Four of these carry a spray drone of 24 kg on the ground. It is flown by hirers, who land hard.

Distances run down the leg's axis from the hub's underside. The leg leans 15° outboard.
- Top: a socket, bored 16.1 mm, from 8 to 52 mm, with an M3 cross bolt at 36, parallel to the skid.
- Middle: a clamp for a cross tube at 175 mm. It has a 3 mm peg on the inboard and on the outboard side, each 1.5 long, to stop it sliding.
- Foot: a 20 mm skid tube, axis at 334.4 mm. Its clamp grips the leg over the last 38 mm above that axis.
- Worst landing: 1,083 N upward at the skid, while the feet slide freely. The leg must spring back.
- Wet, muddy, corrosive surroundings.
- Needed: 1,200 a year.

With sliding feet the leg is a cantilever. Across it acts 1,083 × sin 15° = 280 N, and from skid to socket mouth there are 282 mm: 79 N m.

The socket sets 16 mm outside, so wall and alloy are left to choose. A wall of 1.5 mm has a section modulus of 227 mm³ and sees 349 MPa in bending, with 15 more from the thrust along it. 6061-T6 yields at about 276 and would stay bent; 7075-T6 holds to about 500. With a 1 mm wall it would see 476 MPa, with hardly any margin.

So it is plain 7075-T6 tube, sawn to 315 mm and drilled. That stops it 1.4 mm short of the skid, so the two never knock together. It is black anodised after drilling, inside and out, since bare 7075 soon pits in wet mud and spray.

Two 3.1 mm holes go right through: one for the cross bolt, 28 mm from the top, and one for the clamp's pegs, 167 mm from the top. The peg holes lie where bending is greatest round the tube, but there only 45 N m is left, about 270 MPa in bending on what remains. The holes' rims see more: about three times the undrilled tube's 197 MPa, or some 590. That is past yield, but only in a spot at each rim, so the leg as a whole still springs back. Hard landings may start cracks there, so I check them after the first drop test.

The model, in CadQuery:

```python
"""Leg. Origin in the middle of its foot end; z runs up the axis to the top end, which sits 8 mm short of the hub's underside. x runs along the skid."""

import math
import cadquery as cq

ARM_Z = 360
HUB_GAP = 42
PLATE_T = 2
FLOOR_Z = ARM_Z - HUB_GAP / 2
BELLY_Z = FLOOR_Z - PLATE_T
LEG_D = 16
LEG_WALL = 1.5
LEG_LEAN = 15
SKID_D = 20
BRACE_DOWN = 175
SHOE_D = 28
LEG_SHOULDER = 8
LEG_BOLT_DOWN = 36
LEG_BOLT_HOLE = 3.1
PEG_HOLE = 3.1


def cos(degrees):
    return math.cos(math.radians(degrees))


SKID_DOWN = (BELLY_Z - SHOE_D / 2) / cos(LEG_LEAN)
LEG_L = round(SKID_DOWN - SKID_D / 2 - LEG_SHOULDER - 1)


def make_tube(d, wall, length):
    return cq.Workplane("XY").circle(d / 2).circle(d / 2 - wall).extrude(length)


bolt_hole = (
    cq.Workplane("YZ", origin=(0, 0, LEG_L + LEG_SHOULDER - LEG_BOLT_DOWN))
    .circle(LEG_BOLT_HOLE / 2)
    .extrude(LEG_D, both=True)
)
peg_hole = (
    cq.Workplane("XZ", origin=(0, 0, LEG_L + LEG_SHOULDER - BRACE_DOWN))
    .circle(PEG_HOLE / 2)
    .extrude(LEG_D, both=True)
)

leg = make_tube(LEG_D, LEG_WALL, LEG_L).cut(bolt_hole).cut(peg_hole)

result = leg
```
